- Joins a flat-sided drive housing to the round arm that carries it, and closes the housing's rear.
- Datum: the arm's axis, and the plane where the housing's free inside ends (x = 0, rearward positive).
- Arm: a tube 60 mm outside, 57 mm inside, its end at x = 3 mm. It has a 4 mm pin hole at x = 44 mm, in its right side seen from behind. Cables pass through it into the housing.
- Side plates: 70 mm apart inside, each on spacers and a squeezed foam gasket 2 mm thick, which leaves 66 mm between their seats; each plate is held by four M5 screws at x = 6, 51 mm above and below the axis, and x = 17, 36 mm above and below.
- Top and bottom covers: 129 mm apart inside, rolled down behind to a 44.5 mm inner radius about x = -16, 20 mm above and below the axis. Each has two M3 screws at 45 degrees on that curve, 12 mm to each side.
- Loads: 90 N m of bending from the claw and its payload, 20 N m of twist.
- Rain. One per machine, 100 a year.

The block ties flat plates, curved covers and a round tube to one axis. It is milled from a single aluminium block, then anodised.

The body is 24 mm thick, 66 mm wide and 123 mm high at its front, with its corners milled to the covers' radius so that they bed on it. Eight M5 threads, 10 mm deep, take the side plates. Under 90 N m the outermost screw carries about 290 N, which M5 in aluminium bears well.

A neck, 65 mm outside, runs back to x = 57. Its 60.2 mm bore takes the tube 54 mm deep for a glued joint. The wall is only 2.4 mm, yet 90,000 / 7,120 mm³ is 13 MPa. A 4 mm hole in one wall takes a pin, which clocks the tube while the glue sets and backs it against twist.

At the front a 3 mm lip stops the tube. Its 54 mm opening leaves the way free for the cables.

The model, in FreeCAD:

```python
"""Rear block. Its front face, the brief's x = 0, lies at x = 288 here, and the arm's axis at z = -25."""

import FreeCAD as App
import Part
from FreeCAD import Vector
from math import cos, radians, sin

PITCHES = {2: 0.4, 3: 0.5, 4: 0.7, 5: 0.8, 6: 1, 6.35: 1.27, 8: 1.25, 10: 1.5}
BOND = 0.2
SKIN = 1.5
LEAD_IN = 0.5
KEY_PIN = (4, 8)  # (diameter, length); it clocks the bonded tube and backs the glue, on the +y side
FOREARM_TUBE = (60, 1.5)
CLAW_RISE = 25
HOUSING_L = 318
HOUSING_H = 132
HOUSING_W = 66
HOUSING_R = 46
MID = -CLAW_RISE
TOP, BOTTOM = MID + HOUSING_H / 2 - SKIN, MID - HOUSING_H / 2 + SKIN
ARC_X, ARC_Z = HOUSING_L - HOUSING_R, HOUSING_H / 2 - HOUSING_R
REAR_X, REAR_L, REAR_NECK_D, REAR_END, REAR_LIP, REAR_PIN = 288, 24, 65, 345, 3, 332
COVER_SCREW_Y = 12
COVER_SCREW_ANGLE = 45
REAR_SCREWS = [(x, MID + k * z) for x, z in ((294, 51), (305, 36)) for k in (1, -1)]
X, Y, Z = Vector(1, 0, 0), Vector(0, 1, 0), Vector(0, 0, 1)


def pegs(spots, along, d, length):
    return [Part.makeCylinder(d / 2, length, Vector(spot), along) for spot in spots]


def lead_ins(spots, along, d):
    return [Part.makeCone(d / 2 + LEAD_IN, d / 2, LEAD_IN, Vector(spot), along) for spot in spots]


def seats(spots, along, d, depth):
    """Bores with a lead-in at the mouth."""
    return pegs(spots, along, d, depth) + lead_ins(spots, along, d)


def tapped(spots, along, d, depth):
    """Blind threads; the tap drill goes two pitches deeper."""
    drill = round(d - PITCHES[d], 1)
    return pegs(spots, along, d, depth) + pegs(spots, along, drill, depth + 2 * PITCHES[d])


def side_threads(spots):
    tools = []
    for k in (1, -1):
        tools += tapped([(x, k * HOUSING_W / 2, z) for x, z in spots], Y * -k, 5, 10)
    return tools


def arc_screws(side, out=0):
    """Where the screws of the top (1) or bottom (-1) cover stand on its rolled end, and the way they point."""
    way = X * sin(radians(COVER_SCREW_ANGLE)) + Z * (side * cos(radians(COVER_SCREW_ANGLE)))
    return [Vector(ARC_X, k * COVER_SCREW_Y, MID + side * ARC_Z) + way * (HOUSING_R - SKIN + out) for k in (1, -1)], way * -1


def housing(inset):
    length, height = HOUSING_L - inset, HOUSING_H - 2 * inset
    body = Part.makeBox(length, HOUSING_W, height, Vector(0, -HOUSING_W / 2, MID - height / 2))
    corners = [e for e in body.Edges if e.BoundBox.XMin > length - 1 and e.BoundBox.ZLength < 1]
    return body.makeFillet(HOUSING_R - inset, corners)


rear = housing(SKIN).common(
    Part.makeBox(REAR_L, 2 * HOUSING_W, TOP - BOTTOM, Vector(REAR_X, -HOUSING_W, BOTTOM))
)
neck = Part.makeCylinder(REAR_NECK_D / 2, REAR_END - REAR_X, Vector(REAR_X, 0, MID), X)
rear = rear.fuse(neck).removeSplitter()

holes = pegs([(REAR_X, 0, MID)], X, FOREARM_TUBE[0] - 2 * REAR_LIP, REAR_L)
holes += seats([(REAR_END, 0, MID)], X * -1, FOREARM_TUBE[0] + BOND, REAR_END - REAR_X - REAR_LIP)
holes += pegs([(REAR_PIN, 0, MID)], Y, KEY_PIN[0], REAR_NECK_D)
holes += side_threads(REAR_SCREWS)
for side in (1, -1):
    holes += tapped(*arc_screws(side), 3, 7.5)
    holes += pegs(*arc_screws(side, 1), 3, 2)
for hole in holes:
    rear = rear.cut(hole)

result = rear.removeSplitter()
Part.show(result)
```
